- Turns the nut of a ball screw that lifts a robot's tool shaft.
- Belt: 5 mm pitch GT profile, 10 mm wide, from a flanged motor pulley of 24 teeth. The nut must turn 1.5 times slower than the motor.
- Nut: end face 43.5 mm across, facing down (z 0), with six M4 threads on 33 mm, 10 mm deep. A 20 mm shaft slides and turns through it.
- Above: a fixed housing at z 4.
- Below: another pulley at z -12, turning at a different speed.
- Torque: 1.3 N m at peak, up to about 3,600 rpm.
- Runs under a cover, with traces of grease.
- 800 a year.

1.5 x 24 gives 36 teeth, a tip diameter of 56.16 mm. Bar with this tooth form can be bought, so the blank is sawn from 6061-T6 toothed stock and no teeth have to be cut. It is then bored true to the teeth, because at this speed any runout would pulse in the belt.

Between its two neighbours there are 16 mm. The pulley is 12 mm high and sits 2 mm over the nut's end, which leaves 2 mm of air on each side. For the same reason the six M4 heads are sunk 4.5 mm deep.

A 43.5 mm recess, 2 mm deep, centres it on the nut; the screws only clamp. The 22 mm bore clears the shaft by 1 mm all round.

It has no flanges. The motor pulley's flanges already guide the belt, and the plain 12 mm face is wider than the belt's 10.

The model, in CadQuery:

```python
"""Screw pulley, drawn upside down: its recessed end lies on z 0, which is z 2 in the brief, and z points down, away from the nut."""

import math
import cadquery as cq

CLEAR = {2.5: 2.9, 3: 3.4, 4: 4.5, 5: 5.5, 6: 6.6, 8: 9}
COUNTERBORE = {2.5: (5, 3), 3: (6, 3.5), 4: (8, 4.5), 5: (10, 6), 6: (12, 6.5), 8: (16, 8.5)}  # diameter, depth
LEAD_IN = 0.5  # chamfer at the mouth of each seat

NUT = dict(body=56, body_h=15, flange=72, flange_h=6, pcd=64, sleeve=43.5, pulley_pcd=33, race=48)
BELT_PITCH = 5
BELT_LAND = 0.57
PULLEY_GROOVE = dict(r=1.46, depth=1.97, tip=0.5)  # round like the tooth, with rounded tips
LIFT_BELT = dict(width=10, teeth=108, large=36, small=24, h=51)  # 46 N at the lift's peak
PULLEY_RECESS, PULLEY_BORE = 2, 22
SCREW_PULLEY_H = 12


def pitch_r(belt, wheel):
    return belt[wheel] * BELT_PITCH / (2 * math.pi)


def tip_d(belt, wheel):
    return round(2 * (pitch_r(belt, wheel) - BELT_LAND), 2)


def groove_circle(belt, wheel):
    """The diameter on which the middles of a pulley's round grooves lie."""
    return tip_d(belt, wheel) - 2 * (PULLEY_GROOVE["depth"] - PULLEY_GROOVE["r"])


def toothed(belt, wheel):
    """A pulley's outline, with a groove on the x axis."""
    return (
        cq.Sketch()
        .circle(tip_d(belt, wheel) / 2)
        .parray(groove_circle(belt, wheel) / 2, 0, 360, belt[wheel])
        .circle(PULLEY_GROOVE["r"], mode="s")
        .reset()
        .vertices()
        .fillet(PULLEY_GROOVE["tip"])
        .reset()
    )


belt = LIFT_BELT
height = SCREW_PULLEY_H

pulley = cq.Workplane("XY").placeSketch(toothed(belt, "large")).extrude(height)

# seat for the sleeve, with its lead-in
pulley = pulley.cut(cq.Workplane("XY").circle(NUT["sleeve"] / 2).extrude(PULLEY_RECESS))
pulley = pulley.edges(cq.selectors.NearestToPointSelector((0, 0, 0))).chamfer(LEAD_IN)

# bore and counterbored screw holes
pulley = (
    pulley.faces(">Z")
    .workplane(origin=(0, 0, height))
    .hole(PULLEY_BORE)
    .faces(">Z")
    .workplane(origin=(0, 0, height))
    .polarArray(NUT["pulley_pcd"] / 2, 0, 360, 6)
    .cboreHole(CLEAR[4], *COUNTERBORE[4])
)

result = pulley
```
